A spinning mist head hangs from a tube under a drone's motor. This part joins the head to the tube and covers the head's motor and plug.

Datum: the tube's lower end, on its axis, z up.

- Tube: 24 mm outside, 18 mm bore, with M3 threads at z 15 on two opposite sides, at 90° and 270°.
- Head: a cast cup whose rim reaches up outside this part from z −54 to −43, with a bore of 50.6 to 50.9 mm. Three M3 screws come in radially at z −49, at 60°, 180° and 300°.
- A pipe clip is held by three M3 screws at z −15, at the same angles.
- The motor is 38 mm across, with its top at z −28 and a plug above it. Both are sealed against water.
- Motor torque up to 0.4 N·m; spray chemicals, and a hose-down every night.
- Needed: 6,000 a year.

Six of the screws come in from outside and are undone in service, so they need metal threads. M3 brass inserts are 4 mm long, and that sets the skirt's wall at 4.1 mm. The skirt is 50 mm across at its foot, to slip into the head's bore, and about 42 mm inside, which clears the 38 mm motor by at least 1.5 mm all round.

Above it the part narrows to a sleeve that grips 20 mm of the tube. The tube's end lands on a 2.5 mm ledge, which sets the height, and the two screws in the tube stop it turning. Below its shoulder the sleeve stands free inside the skirt, so the two do not merge into a thick lump that would sink.

Glass-filled nylon suits the wet, and the whole shape turns about one axis, so it moulds with a plain draw. The cross holes are drilled afterwards.

CAD program (build123d, mm):

```python
"""Atomizer cap. The origin lies on the tube's axis, 200 above the tube's lower end; z points up."""

import math
from collections import namedtuple
from build123d import *

Z = Vector(0, 0, 1)
CUT = Mode.SUBTRACT
PITCH = {3: 0.5, 4: 0.7, 5: 0.8, 6: 1.0, 8: 1.25}
CLEAR = {3: 3.4, 4: 4.5, 5: 5.5, 6: 6.6, 8: 9.0}
SUNK_D = 13.44  # head of an ISO 10642 M6 screw
INSERT_D = 4
STALK_D = 24
STALK_Z = (-74, -200)
BOOT_END = -96
CAP_Z = (-180, -254)
CAP_D = 50
BODY_SCREW_Z = -249
CLIP_Z = (-208, -222)
Bore = namedtuple("Bore", "at along d depth kind", defaults=["drill"])


def point(frame, x=0, y=0, z=0):
    return (frame * Pos(x, y, z)).position


def way(frame, direction):
    return point(frame, *direction) - frame.position


def polar(r, degrees):
    return r * math.cos(math.radians(degrees)), r * math.sin(math.radians(degrees))


def anticlockwise(points):
    area = sum(a[0] * b[1] - b[0] * a[1] for a, b in zip(points, [*points[1:], points[0]]))
    return list(points if area > 0 else points[::-1])


def rounded(points, r=0):
    """For each corner of a polygon: where its arc starts, its middle, its end, and its radius (negative for a right turn)."""
    arcs = []
    for a, b, c in zip([points[-1], *points], points, [*points[1:], points[0]]):
        p, radius = Vector(b[:2]), b[2] if len(b) > 2 else r
        u, v = (Vector(a[:2]) - p).normalized(), (Vector(c[:2]) - p).normalized()
        half = math.radians(u.get_angle(v)) / 2
        middle = p + (u + v).normalized() * (radius / math.sin(half) - radius) if radius else p
        arcs.append((p + u * radius / math.tan(half), middle, p + v * radius / math.tan(half), math.copysign(radius, v.cross(u).Z)))
    return arcs


def outline(points, plane=Plane.XY, r=0):
    """The sketch of a polygon on a plane; a third number rounds that corner."""
    arcs, edges = rounded(anticlockwise(points), r), []
    for (start, middle, end, radius), following in zip(arcs, [*arcs[1:], arcs[0]]):
        if radius:
            edges.append(Edge.make_three_point_arc(start, middle, end))
        edges.append(Edge.make_line(end, following[0]))
    return plane * Face(Wire(edges))


def spun(profile, frame=Location(), mode=Mode.ADD):
    """A profile of (radius, height) revolved about the frame's z."""
    revolve(outline(profile, Plane(frame * Location(Plane.XZ))), Axis(frame.position, way(frame, Z)), mode=mode)


def drill(bores):
    """Threads are drawn at their major diameter; under a blind one the tap drill runs on."""
    hole = lambda b, d, depth: Solid.make_cylinder(d / 2, depth, Plane(Vector(b.at), z_dir=b.along))
    holes = [hole(b, b.d, b.depth) for b in bores]
    holes += [hole(b, round(b.d - PITCH[b.d], 1), b.depth + 3 * PITCH[b.d]) for b in bores if b.kind == "blind tap"]
    holes += [Solid.make_cone(SUNK_D / 2 + 0.5, b.d / 2, (SUNK_D - b.d) / 2 + 0.5, Plane(b.at - b.along * 0.5, z_dir=b.along)) for b in bores if b.kind == "sunk"]
    if holes:
        add(holes, mode=CUT)


def radial_holes(r, z, d, depth, angles=(90, 270), kind="drill"):
    return [Bore((*polar(r, a), z), -Vector(polar(1, a)), d, depth, kind) for a in angles]


STALK_SCREWS_Z, BODY_ANGLES = (BOOT_END + 8, CAP_Z[0] - 5), (60, 180, 300)
CAP_HOLES = radial_holes(17.5, STALK_SCREWS_Z[1], CLEAR[3], 7) + [h for z in (BODY_SCREW_Z, sum(CLIP_Z) / 2) for h in radial_holes(CAP_D / 2, z, INSERT_D, 5.5, BODY_ANGLES)]


def cap_moulding():
    (top, end), r, s = CAP_Z, CAP_D / 2, STALK_D / 2 + 0.05
    with BuildPart() as cap:
        spun([(s + 0.2, top), (16.8, top), (17, top - 9), (r - 0.8, top - 15, 4), (r, end), (r - 4.1, end), (r - 4.9, top - 17), (15, top - 13), (14.8, STALK_Z[1] - 2.5),
              (9, STALK_Z[1] - 2.5), (9, STALK_Z[1]), (s, STALK_Z[1])])
    return cap.part


blank = cap_moulding()
holes = CAP_HOLES

with BuildPart() as piece:
    add(blank)
    drill(holes)

result = piece.part
```
